A hobby servo swings a carriage to and fro through this one driven arm. The carriage carries a robot tongue.

Datum: the servo's axis, and the arm's inner plane, 1 mm clear of the servo's gear cover.

- Servo horn: a 21 mm disc whose near face lies 4 mm outward of the inner plane. A 9 mm hub on its near side points back to the servo. Four 2.2 mm holes on a 15 mm circle.
- Carriage pivot: 50 mm from the axis, on a brass bush of 4.97 mm diameter with 8.2 mm between its end faces, starting 0.1 mm to the servo's side of the inner plane.
- Torque up to 0.5 N m; pull along the arm up to 20 N; sideways force at the pivot up to 2.5 N.
- Swing 69° either side of upright, at up to 300°/s.
- The base plate lies 13.5 mm below the axis.
- Five a year.

The arm must carry torque from a horn into a pivot with little side play. PLA printed flat and solid puts the layers in the plane of the load.

The horn lies on the outer face with its hub through the arm, so a 9.3 mm bore centres it. Four screws tap into 1.6 mm pilots. At 0.5 N m each carries 0.5/(4 x 0.0075) = 17 N.

The arm is 24 mm wide all along, which backs the whole 21 mm disc. Its round end, 12 mm in radius, clears the base plate by 1.5 mm. The thickness is 4 mm, the space behind the disc. Across the hub bore and two pilots 11.5 mm of width remains, so the sideways force gives 2.5 x 50/(11.5 x 4²/6) = 4 MPa.

At the pivot the eye grows to 8 mm long, for 0.2 mm of end float, and is reamed to 5 mm. On that length 0.03 mm of play allows only 0.2° of cocking.

The model, in CadQuery:

```python
"""Crank."""

from math import cos, pi, sin
import cadquery as cq

PLAY, LEAD_IN = 0.3, 0.3  # beside printed faces; at the mouths of bores
PILOT_2 = 1.6
DISC_HUB = 9
DISC_CIRCLE = 15
LINK_L = 50
LINK_T = 4
CRANK_W = 24
HUB_L, HUB_FOOT, HUB_END = 8, 10, 8
PIVOT_D = 5
DISC_SCREWS = [(DISC_CIRCLE / 2 * cos(k * pi / 2), DISC_CIRCLE / 2 * sin(k * pi / 2)) for k in range(4)]


def pivot_eye(link, y):
    """A long eye on the open link, with a lead-in at both ends."""
    hub = cq.Solid.makeCone(HUB_FOOT / 2, HUB_END / 2, HUB_L - LINK_T, pnt=cq.Vector(0, y, LINK_T))
    return (
        link.union(cq.Workplane(obj=hub))
        .copyWorkplane(cq.Workplane("XY", origin=(0, y, HUB_L)))
        .hole(PIVOT_D)
        .edges("%CIRCLE")
        .edges(cq.selectors.RadiusNthSelector(0))
        .chamfer(LEAD_IN)
    )


crank = (
    cq.Workplane("XY")
    .center(0, LINK_L / 2)
    .slot2D(LINK_L + CRANK_W, CRANK_W, 90)
    .extrude(LINK_T)
    .faces("|Z")
    .edges()
    .chamfer(0.4)
)
crank = pivot_eye(crank, LINK_L)

disc_face = cq.Workplane("XY", origin=(0, 0, LINK_T))
crank = (
    crank.copyWorkplane(disc_face)
    .hole(DISC_HUB + PLAY)  # centres on the horn's hub
    .edges(cq.selectors.NearestToPointSelector((0, 0, LINK_T)))
    .chamfer(LEAD_IN)
)
crank = crank.copyWorkplane(disc_face).pushPoints(DISC_SCREWS).hole(PILOT_2)

result = crank
```
